Cardboard dust must stay out of a robot joint where a snap-on plastic cap meets the metal barrel. This part seals that joint.

- The barrel is 110 mm outside and 105 mm in the bore. Its end is cut flat at 27° to the square.
- The cap's rim lies parallel to that end, 2.1 mm away, and is 110 mm across the barrel's axis. Its ribs pass down into the bore, 104.7 mm across.
- The cap is held by snap hooks only, so the seal may push it off with no more than 40 N.
- It must not show outside the barrel, and must stay in place when the cap comes off for service.
- Indoors, wiped with a damp cloth. 600 a year.

A tube cut at 27° ends in an ellipse, so a round ring would not lie on it. I cut an elliptical one from flat closed-cell foam: half axes 61.5 and 54.8 mm outside, 58.9 and 52.5 mm inside. On the barrel's face that covers the edge from the bore outward and stops 0.2 mm short of the skin.

Above that face, edges square to the sheet would miss the brief. The barrel's walls run at 27° to the square, so over its 3 mm the foam would lean 3 × sin 27° = 1.36 mm towards the barrel's low end. The cap closes along the barrel's axis and presses the foam's upper face straight down, so that lean would stay. At the low end the foam would stand 1.36 - 0.2 = 1.16 mm out of the skin. The ribs nearest the high end, 30° to each side of it, would find it 1.36 × cos 30° - 0.15 = 1.0 mm in their way. So both edges run along the barrel's axis, at 27° to the square, and the upper face lies 3 × tan 27° = 1.5 mm nearer the high end than the lower one. Then nothing shows and the ribs pass inside it.

The sheet is 3 mm thick. Closed to 2.1 mm it is squeezed by 30%, which takes up unevenness in both faces. The ring's area is about 870 mm², so 40 N allows 46 kPa at that squeeze. That calls for a soft grade.

It is stuck to the barrel, not to the cap, and so stays put during service. A steel-rule die would cut both edges in one stroke, but only square. A water jet tilted by 27° along the ring's long axis cuts them as they must be. The ring then has a high end. A dot of white ink marks it on the upper face, so that the ring is not stuck on the wrong way round. The closed cap hides the dot.

CAD program (OpenSCAD, mm):

```openscad
// Cap gasket 20.

$fn = 360;

barrel = 110;
cap_short = 15;  // the cap's depth on the branch's side
cap_long = 71;  // and opposite it
r = barrel / 2;
slant = atan((cap_long - cap_short) / barrel);

GASKET_GAP = 2.1;  // between the barrel's end and the cap's rim
GASKET_T = 3;
GASKET_W = 2.3;

eps = 0.01;

// Slanted section of a round bar along the barrel's axis
module oval(r) {
    scale([1 / cos(slant), 1]) circle(r);
}

// Leans z over to the barrel's axis
module lean() {
    multmatrix([
        [1, 0, tan(slant), 0],
        [0, 1, 0, 0],
        [0, 0, 1, 0],
        [0, 0, 0, 1]
    ]) children();
}

translate([-GASKET_GAP * tan(slant), 0, 0])  // where the barrel's axis meets the barrel's end; it crosses z at the cap's rim
    lean()  // along the barrel's axis; the high end, at +x, gets a dot of white ink on top
        difference() {
            linear_extrude(GASKET_T) oval(r - 0.2);
            translate([0, 0, -eps]) linear_extrude(GASKET_T + 2 * eps) oval(r - 0.2 - GASKET_W);
        }
```
